The first gear of a planetary gearbox sits on the motor's shaft and must drive the first stage at 5:1. A further 20:1 follows. Positions are from the motor's face.

- Shaft: 3.995 mm in diameter, ending at 11.5 mm, with a flat 0.5 mm deep on its last 8 mm. The shaft's end may serve as the stop.
- Once the gearbox is on, the gear's fastening can be reached only through a 1.6 mm radial hole at 5.3 mm.
- Planets: three, 22 teeth, module 0.3, 20°, on a 5.7 mm radius, from 18.9 to 21.9 mm. They roll in a fixed ring of 60 teeth. A carrier turns from 22 mm on; it has no bearing and floats, centred by its gears.
- Room: an 11.5 mm bore up to 18.5 mm, then a washer with a 7 mm hole. The motor's pilot reaches 1.5 mm.
- The gear may run up to 0.1 mm off centre and must not bind.
- Torque 50 N mm. The shop's hob is 25 mm in diameter. 3,000 a year.

With a ring of 60 teeth, 5:1 needs 60/4 = 15 teeth. Gear and hub are one piece of 42CrMo4, turned and hobbed.

An M2 × 3 set screw on the shaft's flat holds it. The hub is 9 mm across and 6 mm long, which gives this screw 2.5 mm of thread and leaves its end flush. The 4 mm bore is 9 mm deep and bottoms on the shaft's end, so the gear's position needs no gauge.

The teeth are 3 mm wide and end at 21.6 mm, 0.4 mm short of the carrier. Behind them a 3.9 mm stem lies just under the 3.96 mm tooth roots. A 25 mm hob that cuts to the end of the teeth would still touch a 6 mm sleeve within about 5 mm of them. The sleeve stops 5.6 mm back.

The centre distance is 0.15 mm over standard, so the teeth are shifted outward, but only by 0.35 module. With the teeth thinned, that leaves 0.076 mm of play toward a planet, which alone is less than the 0.1 mm that the gear may run off centre. But the carrier floats and lets the planet give way 0.027 mm into the ring, which makes 0.103 mm in all. Tolerances take more than the 0.003 mm to spare: tooth thickness, held to 0.003 mm on gear, planet and ring, can cost 0.016 mm, and the flanks of gear and ring, which run true to 0.01 mm, another 0.005 mm each. That leaves 0.077 mm, so as drawn the gear can bind. Its teeth must be thinned by 0.04 mm instead of 0.01 mm, which adds 0.038 mm and leaves 0.115 mm toward a planet at worst. The output sees a hundredth of the gear's free turn.

CAD program (CadQuery, mm):

```python
"""Input sun gear. z = 0 is the hub's rear end, 2.5 mm from the motor's face; z runs toward the teeth."""

from math import acos, cos, degrees, pi, radians, sin, tan
import cadquery as cq

LEAD = 0.3  # lead-in of fits
M2 = 2
MODULE, PRESSURE_ANGLE = 0.3, 20
THINNING = 0.01  # off each tooth, held to 0.003 and gauged over pins; flanks run true to 0.01
SUN_TEETH = 15
INPUT_SHIFT = 0.35  # the input sun can't float, and may run 0.1 off centre
PLANET_W = 3
CARRIER_T = 2.2
FLOAT = 0.1  # each side of a planet
CAGE_BACK = 1.5
WASHER_T = 0.3
SUN_L = CARRIER_T + WASHER_T + PLANET_W
FLANGE_T = 3
NECK_L = 10
REAR_SPIGOT_L = 4.8
NOSE_L = 0.7  # keeps the first washer within the ring teeth
PLUG_AT = 5.3
PLUG_ANGLE = 115
MOTOR_SHAFT_D = 4
MOTOR_SHAFT_OUT = 11.5
HUB_AT, HUB_D, HUB_L = 2.5, 9, 6
SLEEVE_D, SLEEVE_END, STEM_D = 6, 10.5, 3.9  # a 25 mm hob runs out over stem and sleeve
HUB_BORE_L = MOTOR_SHAFT_OUT - HUB_AT  # the input sun seats on the end of the motor shaft
BARREL_AT = FLANGE_T + NECK_L
NOSE_AT = BARREL_AT + REAR_SPIGOT_L
ADAPTER_L = NOSE_AT + NOSE_L
STAGE_L = SUN_L + 2 * FLOAT
WASHER_AT = [ADAPTER_L + i * STAGE_L for i in range(3)]
PLANET_AT = [at + WASHER_T + FLOAT + cheek for at, cheek in zip(WASHER_AT, (0, 0, CAGE_BACK + FLOAT))]
INPUT_SUN_L = PLANET_AT[0] + PLANET_W - 3 * FLOAT - HUB_AT
SUN_TURN = 180 / SUN_TEETH
HUB_ANGLE = PLUG_ANGLE - SUN_TURN


def polar(radius, angle):
    return radius * cos(radians(angle)), radius * sin(radians(angle))


def tip_d(teeth, shift=0):
    return MODULE * (teeth + 2 + 2 * shift)


def flank(teeth, shift=0, thinning=THINNING, addendum=MODULE, dedendum=1.25 * MODULE, steps=2):
    """(radius, angle from the tooth's middle) along an involute, from root to tip."""
    pitch, out = MODULE * teeth / 2, MODULE * shift
    base = pitch * cos(radians(PRESSURE_ANGLE))
    root, tip = pitch + out - dedendum, pitch + out + addendum

    def involute(r):
        roll = acos(min(1, base / r))
        return tan(roll) - roll

    thickness = pi * MODULE / 2 + 2 * out * tan(radians(PRESSURE_ANGLE)) - thinning
    start = max(root, base)
    radii = [root] * (root < base) + [start + (tip - start) * i / steps for i in range(steps + 1)]
    return [(r, degrees(thickness / (2 * pitch) + involute(pitch) - involute(r))) for r in radii]


def toothed(plane, teeth, side):
    """The section of a gear on a workplane, with a tooth on the x axis."""
    (root, foot), (tip, _) = side[0], side[-1]
    pitch_angle = 360 / teeth
    section = plane.moveTo(*polar(root, -foot))
    for i in range(teeth):
        at = i * pitch_angle
        rise = [polar(r, at - a) for r, a in side]
        fall = [polar(r, at + a) for r, a in reversed(side)]
        if len(side) > 3:
            section = section.lineTo(*rise[1])
        section = (
            section.threePointArc(rise[-2], rise[-1])
            .threePointArc(polar(tip, at), fall[0])
            .threePointArc(fall[1], fall[2])
        )
        if len(side) > 3:
            section = section.lineTo(*fall[3])
        section = section.threePointArc(
            polar(root, at + pitch_angle / 2), polar(root, at + pitch_angle - foot)
        )
    return section.close()


tip = tip_d(SUN_TEETH, INPUT_SHIFT)
gear_plane = cq.Workplane("XY", origin=(0, 0, INPUT_SUN_L - PLANET_W))
blank = gear_plane.circle(tip / 2).extrude(PLANET_W).faces(">Z").edges().chamfer(LEAD)
gear = toothed(gear_plane, SUN_TEETH, flank(SUN_TEETH, INPUT_SHIFT)).extrude(PLANET_W).intersect(blank)

plug_hole = (
    cq.Workplane(cq.Plane(
        origin=(0, 0, PLUG_AT - HUB_AT),
        xDir=(0, 0, 1),
        normal=(*polar(1, HUB_ANGLE), 0),
    ))
    .circle(M2 / 2)
    .extrude(HUB_D)
)

result = (
    cq.Workplane("XY")
    .circle(HUB_D / 2)
    .extrude(HUB_L)
    .edges("%CIRCLE")
    .chamfer(LEAD)
    .faces(">Z")
    .workplane()
    .circle(SLEEVE_D / 2)
    .extrude(SLEEVE_END - HUB_L)
    .faces(">Z")
    .workplane()
    .circle(STEM_D / 2)
    .extrude(INPUT_SUN_L - PLANET_W - SLEEVE_END)
    .union(gear)
    .faces("<Z")
    .workplane()
    .hole(MOTOR_SHAFT_D, HUB_BORE_L)
    .faces("<Z")
    .edges(cq.selectors.RadiusNthSelector(0))
    .chamfer(LEAD)
    .cut(plug_hole)
)
```
